The shank of a powered prosthetic leg holds its battery in a bay that opens towards the other leg, and this part closes the bay and keeps the pack from rattling. From the knee axis (x forward, z up, mm), the frame's flat side runs from x = -22 to 16 and down to z = -300; the bay spans x = -20 to 14 and z = -270 to -60.5, a smaller pocket under it, x = -16 to 13 and z = -295 to -275, opens to the same side and is to be covered too, and M3 threads 8 mm deep lie at x = -16.5 and 10.5, z = -56 and -272.5. The pack stands 8.8 mm out of the bay and wants a 3 mm foam pad pressed to 2.2 mm over it, a charging socket for an 8 mm hole in a 2 mm panel goes at (-3, -70), and the bent knee's bracket comes down to z = -38; 5 are needed a year.

The pack's height sets the depth: 8.8 mm of battery, 2.2 mm of pressed foam and a 2 mm skin make 13 mm. The cover is as wide as the frame, 38 mm, and runs from z = -48 to -300, so it stays 10 mm below the bent knee's bracket.

It is a shell that only holds foam under light pressure, so I print it in ABS. Its outer edges are rounded, because the other leg brushes past, and the lower end has a 10 mm radius.

The room inside matches the bay. Beyond each end of the pack I leave the plastic solid, and the four screws pass there. M3 × 20 countersunk screws go through 13 mm and enter the frame by 7 mm, with flush heads. A second, small pocket lightens the lower end.

The 8 mm socket hole goes through the 2 mm skin, which suits the socket's snap fit.

The model, in FreeCAD:

```python
"""Battery cover. The origin is on the knee axis, in the middle of the leg; y points to the other leg, and the frame's flat side is at y = 26."""

import FreeCAD as App
import Part
from FreeCAD import Vector

OUTWARD = Vector(0, -1, 0)
SIDES = (-1, 1)
EDGE = 0.5
REAR, FRONT, FRAME_HALF, FRAME_END, WALL = -22, 16, 26, -300, 2
FRAME_MID = (REAR + FRONT) / 2
BAY_TOP, BAY_END = -60.5, -270  # battery bay
SUMP = (-16, 13, -275)  # rear, front and top of the frame's pocket under the bay
LID_SCREWS = [(FRAME_MID + s * 13.5, z) for z in (-56, -272.5) for s in SIDES]
BATTERY_PORT = (FRAME_MID, -70)
LID_TOP, LID_FACE = -48, 39
CHARGE_D = 8


def oblong(x0, z0, x1, z1, r):
    """A block from y = 0 to the inside of the cover's skin, with its corners rounded in the side view."""
    block = Part.makeBox(x1 - x0, LID_FACE - WALL, z1 - z0, Vector(x0, 0, z0))
    return block.makeFillet(r, [e for e in block.Edges if e.BoundBox.YLength > 1])


lid = Part.makeBox(FRONT - REAR, LID_FACE - FRAME_HALF, LID_TOP - FRAME_END, Vector(REAR, FRAME_HALF, FRAME_END))
for z, r in ((FRAME_END, 10), (LID_TOP, 4)):
    corner = Vector(FRAME_MID, LID_FACE, z)
    lid = lid.makeFillet(r, [e for e in lid.Edges if e.CenterOfMass.distanceToPoint(corner) < 0.01])
lid = lid.makeFillet(2, [e for e in lid.Edges if e.CenterOfMass.y > FRAME_HALF + 1 and e.BoundBox.XLength < 1])

for z0, z1 in ((BAY_END + 2.5, BAY_TOP), (FRAME_END + 7, SUMP[2] - 3)):
    lid = lid.cut(oblong(REAR + 2, z0, FRONT - 2, z1, 2))
lid = lid.cut(oblong(REAR + WALL, BAY_END - EDGE, FRONT - WALL, BAY_TOP, 8))

for x, z in LID_SCREWS:
    at = Vector(x, LID_FACE, z)
    lid = lid.cut(Part.makeCylinder(3.4 / 2, LID_FACE - FRAME_HALF, at, OUTWARD))
    lid = lid.cut(Part.makeCone(6.7 / 2, 3.4 / 2, (6.7 - 3.4) / 2, at, OUTWARD))
lid = lid.cut(Part.makeCylinder(CHARGE_D / 2, WALL, Vector(FRAME_MID, LID_FACE, BATTERY_PORT[1]), OUTWARD))

result = lid.removeSplitter()
Part.show(result)
```
